At each front corner of a cart's battery bay, an upright has to pass caster load from a carrier plate up to the deck frame's side rail. 400 a year, two per cart.

Measure outward from the cart's middle, back from the carrier's front edge, and up from the carrier's top face. The rail spans 164 to 184 mm outward, with its underside 94 mm up. The bay's front wall, 3 mm thick, lies 3 to 6 mm back and will be cut to meet the upright. A 5 mm gusset, centred 6 mm back and 40 mm high, will meet its outer side.

One caster can push up with 3.7 kN. Turned sideways, its wheel stands 31 mm off its swivel, which adds 115 N m. Other walls share both, but don't count on them. The weldment is oven-coated.

3.7 kN and 115 N m over a height of 94 mm ask for bending strength rather than area. A closed section gives it in both directions, and flat sides suit the wall and gusset that join it. I take S235 square tube, 20 x 20 x 2, sawn square to 94 mm and welded at both ends.

In compression it has about 137 mm², so 3,700 N makes only 27 MPa. If it took the whole moment alone, 115,000 / 725 gives 159 MPa. The two together stay at 186 MPa in the full section, below the yield of 235.

It stands 164 to 184 mm outward, right under the rail. All four sides are welded to the rail, and the load enters it without a spreader plate. The seams along the inner and outer walls fill the grooves under the rail's rounded edges. Only 4 mm further in, the inner wall would miss the rail by 2 mm, which would leave the top end open there and welded on three sides only. Those three have a section modulus of about 230 mm³, and 115,000 / 230 gives 500 MPa, over twice the yield. I ask the front wall's designer to make it 328 mm wide, to fit between the two uprights, and the gusset's designer to start it 184 mm outward.

Both ends are closed by welding, so a 4 mm hole in the rear wall lets the air out in the coating oven. In the middle of that wall, half of it would lie behind the edge of the bay's side wall, which meets the upright 174 to 177 mm outward. So the hole is 4 mm off the tube's middle, toward the cart's, at 168 to 172 mm. Beside it 129 mm² and a section modulus of about 690 mm³ are left, so 3,700 / 129 and 115,000 / 690 add up to 196 MPa, still below the yield. Turned end for end, the same upright fits the other side.

CAD program (CadQuery, mm):

```python
"""Corner post, as it stands on the cart's left; the right one is turned end for end. z is up, +x is outward and +y is the cart's rear.
The origin is the tube's middle, 174 outward from the cart's middle, 47 above the carrier and 10 behind its front edge."""

import cadquery as cq

SQUARE, SQUARE_WALL, SQUARE_R = 20, 2, 3
FRAME_Z = 292
VENT_D, VENT_X = 4, -4  # toward the cart's middle, clear of the bay's side wall
HEAVY_T = 8
CASTER_H = 186
BUMPER_T = 4
CARRIER_Z = CASTER_H + BUMPER_T
CARRIER_TOP = CARRIER_Z + HEAVY_T
WALL_H = FRAME_Z - CARRIER_TOP


def box_tube(width, height, wall, radius, length):
    outer = cq.Workplane("XY").box(width, height, length).edges("|Z").fillet(radius)
    inner = (
        cq.Workplane("XY")
        .box(width - 2 * wall, height - 2 * wall, length)
        .edges("|Z")
        .fillet(radius - wall)
    )
    return outer.cut(inner)


tube = box_tube(SQUARE, SQUARE, SQUARE_WALL, SQUARE_R, WALL_H)
vent = cq.Workplane("XZ").center(VENT_X, 0).circle(VENT_D / 2).extrude(-SQUARE)

result = tube.cut(vent)
```
